We need the tube of a 40 mm air cylinder with 45 mm stroke; 10 bar in use, 15 in test. Datum: axis, z from the front end.

The piston is 24 long and carries a ring magnet. Its stops stand 11 mm inside the front end and 7 inside the rear. Its seal goes in from the rear.

Each cap has a 39.94 mm spigot with an O-ring, and four M6 screws on a 40 mm square that reach up to 12.5 mm in. Each also has a 2.54 mm hole, 4 deep, at (17.5, -15) for clocking. The caps are 52 square.

The rear screw at (-20, 20) is hollow and brings the front chamber's air. This must enter the bore between z 6 and 11, where the front spigot is necked. Round the hole at (-20, 20), a 6.5 x 1 O-ring in each cap seals on the tube's end face.

Up to two drop-in switches, 5 wide and 4.1 high, with clamps that turn under a lip to 6.1 mm, go on the -x side. Yearly need: 300.

Four screw lobes, an air duct and two switch slots all run the full length, so an extruded profile gives them in one step. It is 6063-T6, 51 mm square over the lobes, sawn and then faced to 87 mm: 11 + 24 + 45 + 7. The facing gives the air duct's O-rings a smooth seat. Aluminium also lets the magnet work the switches.

Between the bore and the slots' inner corners the wall is 2.1 mm. At 15 bar that is 1.5 x 20 / 2.1 = 14 MPa. The slots are 6.4 mm wide under a 5.3 mm mouth.

The lobe holes are extruded at 4.4 mm and drilled true at each end for 14 mm of M6 thread. The lobe at (-20, 20) carries the air. A 2.5 mm hole at 45 degrees, starting 8.6 mm from the front, joins it to the bore behind the screw's end. The drill reaches it through the open front, so no plug is needed.

The bore is honed and anodised, with 30 degree lead-ins for the seals. A 2.5 mm pin pressed into each end clocks the cap.

CAD program (build123d, mm):

```python
"""Barrel."""

import math
from build123d import *

PITCH = {3: 0.5, 5: 0.8, 6: 1, 8: 1.25, 10: 1.5}
DRILL_POINT = 140
QUARTERS = ((1, 1), (1, -1), (-1, -1), (-1, 1))
PIN_TIGHT = 0.02  # the clocking pins are pressed into holes reamed this much under size
BORE = 40
BARREL_L = 87
CAP_SCREWS = 40
CORNERS = [(i * CAP_SCREWS / 2, j * CAP_SCREWS / 2) for i, j in QUARTERS]
AIR_CORNER = CORNERS[3]  # this lobe carries the air to the front chamber, with an O-ring at each end
CLOCK_AT = (17.5, -15)
CLOCK_D = 2.5
CLOCK_IN = 5
CLOCK_DRILL = 2.3
TAP_RUN = 3  # pitches drilled beyond a blind thread
TUBE_D, LOBE_R, LOBE_NECK, LOBE_FILLET = 45.6, 5.5, 9.6, 1
LOBE_HOLE, LOBE_THREAD = 4.4, 14  # extruded small, and drilled true to the bore at each end
SLOT_AT, SLOT_W, SLOT_MOUTH, SLOT_RIB = 9.7, 6.4, 5.3, 1.4
SLOT_FLOOR, SLOT_LIP, SLOT_TOP, RIB_R = 21.1, 24.1, 25.4, 0.4
BORE_LEAD, BORE_LEAD_ANGLE = 0.9, 30  # lead-in for the seals
FEED_D, FEED_AT, FEED_ANGLE = 2.5, 8.6, 45  # from the bore into the air lobe
ON_BASE = (Align.CENTER, Align.CENTER, Align.MIN)
CUT = Mode.SUBTRACT


def section(points):
    """Half section through the z axis, from (radius, z) corners."""
    with BuildSketch(Plane.XZ) as half:
        Polygon(*points, align=None)
    return half.sketch


def point_of(d):
    """Height of a drill's point."""
    return d / 2 / math.tan(math.radians(DRILL_POINT / 2))


def blind_hole(d, depth, thread=None, thread_depth=0):
    """A drilled hole from z = 0 downward, its upper part tapped or reamed to the diameter `thread`."""
    mouth = [(thread / 2, 0), (thread / 2, -thread_depth), (d / 2, -thread_depth)] if thread else [(d / 2, 0)]
    with BuildPart() as hole:
        revolve(section([(0, 0), *mouth, (d / 2, -depth), (0, -depth - point_of(d))]), Axis.Z)
    return hole.part


def reamed(drill, d, depth):
    return blind_hole(drill, depth + 1, d, depth)


def barrel_profile():
    across = CAP_SCREWS + 2 * LOBE_R
    with BuildSketch() as profile:
        for angle in (45, -45):
            Rectangle(2 * across, LOBE_NECK, rotation=angle)
        RectangleRounded(across, across, LOBE_R, mode=Mode.INTERSECT)
        fillet([v for v in profile.vertices() if LOBE_NECK < min(abs(v.X), abs(v.Y)) < CAP_SCREWS / 2 - 0.1], LOBE_FILLET)
        Circle(TUBE_D / 2)
        fillet([v for v in profile.vertices() if abs(math.hypot(v.X, v.Y) - TUBE_D / 2) < 1e-3 and abs(v.Y) > 1 and v.X > -TUBE_D / 3], LOBE_FILLET)
        with Locations(*[(-SLOT_TOP, j * SLOT_AT) for j in (-1, 1)]):
            Rectangle(SLOT_TOP - BORE / 3, SLOT_W + 2 * SLOT_RIB, align=(Align.MIN, Align.CENTER))
            Rectangle(SLOT_TOP - SLOT_FLOOR, SLOT_MOUTH, align=(Align.MIN, Align.CENTER), mode=CUT)
        with Locations(*[(-SLOT_LIP, j * SLOT_AT) for j in (-1, 1)]):
            Rectangle(SLOT_LIP - SLOT_FLOOR, SLOT_W, align=(Align.MIN, Align.CENTER), mode=CUT)
        fillet([v for v in profile.vertices() if abs(v.X + SLOT_TOP) < 1e-3], RIB_R)
    return profile.sketch


def feed_hole():
    """Mouth, direction and length of the slanted hole that joins the bore to the air lobe."""
    out, slant = Vector(*AIR_CORNER).normalized(), math.radians(FEED_ANGLE)
    way = out * math.sin(slant) + Vector(0, 0, math.cos(slant))
    return out * BORE / 2 + Vector(0, 0, FEED_AT), way, (math.hypot(*AIR_CORNER) - BORE / 2) / math.sin(slant)


mouth, way, length = feed_hole()
flare = BORE / 2 + BORE_LEAD * math.tan(math.radians(BORE_LEAD_ANGLE))
with BuildPart() as barrel:
    extrude(barrel_profile(), BARREL_L)
    revolve(section([(0, 0), (flare, 0), (BORE / 2, BORE_LEAD), (BORE / 2, BARREL_L - BORE_LEAD), (flare, BARREL_L), (0, BARREL_L)]), Axis.Z, mode=CUT)
    with Locations(*CORNERS):
        Hole(LOBE_HOLE / 2)
    with Locations(*[Plane((x, y, z), z_dir=(0, 0, out)) for x, y in CORNERS for z, out in ((0, -1), (BARREL_L, 1))]):
        CounterBoreHole((6 - PITCH[6]) / 2, 6 / 2, LOBE_THREAD, LOBE_THREAD + TAP_RUN * PITCH[6])
    with Locations(*[Plane((*CLOCK_AT, z), z_dir=(0, 0, out)) for z, out in ((0, -1), (BARREL_L, 1))]):
        add(reamed(CLOCK_DRILL, CLOCK_D - PIN_TIGHT, CLOCK_IN), mode=CUT)
    with Locations(Plane(mouth - way * FEED_D, z_dir=way)):
        Cylinder(FEED_D / 2, length + FEED_D, align=ON_BASE, mode=CUT)

result = barrel.part
```
